The last gear in a welding robot's wrist turns the hollow tool spindle, driven at 3:1 by a hardened 22-tooth pinion of module 0.8 and 20 degree pressure angle, whose axis lies 35.2 mm away and can be shifted slightly to close the mesh. Measured back from the spindle bearing's rear face, a support washer of 45 mm bore, 55 mm outside diameter and 3 mm thickness comes first, the pinion's teeth lie from 9 to 19 mm, the spindle, whose bore is 40 mm, offers a ground seat of 44.66 mm diameter as far as 19 mm, and the housing round it is 60 mm wide and 20 mm deep. The gear must hold the washer against the bearing and carry 9 N m at peak at 100 rpm with almost no backlash, as any slack shows at the torch tip; 400 are needed yearly.

At 3:1 the gear has 66 teeth and a tip diameter of 54.4 mm, which clears the housing by 2.8 mm all round. That leaves only 3.1 mm between tooth roots and bore, too little for a key, so the gear is pressed on.

The bore is ground to 44.6 mm, 0.06 mm under the seat. Both rings are thin, and the pressure comes to about 16 MPa. The grip is 16 × 0.12 × 2,020 mm² × 22.3 mm ≈ 86 N m, against 9 needed.

The teeth are 9 mm wide and carry 9 / 0.0264 = 341 N at peak. A plain hub of 50 mm runs on from them to the washer and holds it to the bearing. It is smaller than the tooth roots, so the hob passes over it.

I use 16MnCr5, turned, hobbed and case hardened. The teeth are cut with hardly any backlash and lapped with their pinion after hardening.

The model, in FreeCAD:

```python
"""Twist gear. Lapped with its pinion after hardening. z runs along the spindle towards its bearing, whose rear face lies at z = 106."""

import math
import FreeCAD as App
import Part
from FreeCAD import Vector

TWIST_TEETH, TWIST_MODULE, TWIST_GEAR_X, TWIST_BACKLASH = (22, 66), 0.8, 88, 0.01
BEARING_X = 106


def polar(r, angles, z):
    return [Vector(r * math.cos(math.radians(a)), r * math.sin(math.radians(a)), z) for a in angles]


def turned(profile):
    """A half section (r, z), anticlockwise, revolved about z."""
    points = [Vector(r, 0, z) for r, z in profile]
    face = Part.Face(Part.makePolygon(points + points[:1]))
    return face.revolve(Vector(0, 0, 0), Vector(0, 0, 1), 360)


def flank(module, teeth, backlash):
    """Radius and half the tooth's angle at the root, and at the start, the middle and the tip of a 20 degree involute flank."""
    pitch, pressure = module * teeth / 2, math.radians(20)
    base, root, tip = pitch * math.cos(pressure), pitch - 1.25 * module, pitch + module

    def half(r):
        roll = math.acos(min(base / r, 1))
        return math.degrees((math.pi / 2 - backlash) / teeth + math.tan(pressure) - pressure - math.tan(roll) + roll)

    start = max(base, root + 0.2 * module)
    return [(r, half(r)) for r in (root, start, (start + tip) / 2, tip)]


def spur_teeth(blank, module, teeth, z0, z1, backlash):
    """Cuts the tooth gaps of a spur gear; one tooth stands on +x."""
    step, side = 360 / teeth, flank(module, teeth, backlash)
    left = [polar(r, [a], z0)[0] for r, a in side]
    right = [polar(r, [step - a], z0)[0] for r, a in side]
    beyond = polar(side[-1][0] + module, (side[-1][1], step - side[-1][1]), z0)
    edges = Part.makePolygon([left[1], left[0], right[0], right[1]]).Edges
    edges.append(Part.Arc(*right[1:]).toShape())
    edges += Part.makePolygon([right[3], beyond[1], beyond[0], left[3]]).Edges
    edges.append(Part.Arc(left[3], left[2], left[1]).toShape())
    cutter = Part.Face(Part.Wire(edges)).extrude(Vector(0, 0, z1 - z0))
    gaps = [cutter.rotated(Vector(0, 0, 0), Vector(0, 0, 1), k * step) for k in range(teeth)]
    # the seam of the blank lies in a gap, so that every tooth tip stays whole
    return blank.rotated(Vector(0, 0, 0), Vector(0, 0, 1), step / 2).cut(gaps)


def tip_d(module, teeth):
    return round(module * (teeth + 2) - 0.04, 2)


TWIST_FACE = (TWIST_GEAR_X, TWIST_GEAR_X + 9)
GEAR_SEAT = 44.6
BACKING = (45, 55, 3)
GEAR_END = BEARING_X - BACKING[2]


def twist_gear_blank():
    tip, hub, bore, lead = tip_d(TWIST_MODULE, TWIST_TEETH[1]) / 2, 50 / 2, GEAR_SEAT / 2, 0.3
    z0, z1 = TWIST_FACE
    return turned([
        (bore + lead, z0),
        (tip - lead, z0),
        (tip, z0 + lead),
        (tip, z1 - lead),
        (tip - lead, z1),
        (hub, z1),
        (hub, GEAR_END - lead),
        (hub - lead, GEAR_END),
        (bore + lead, GEAR_END),
        (bore, GEAR_END - lead),
        (bore, z0 + lead),
    ])


gear = spur_teeth(twist_gear_blank(), TWIST_MODULE, TWIST_TEETH[1], *TWIST_FACE, TWIST_BACKLASH)

result = gear
Part.show(result)
```
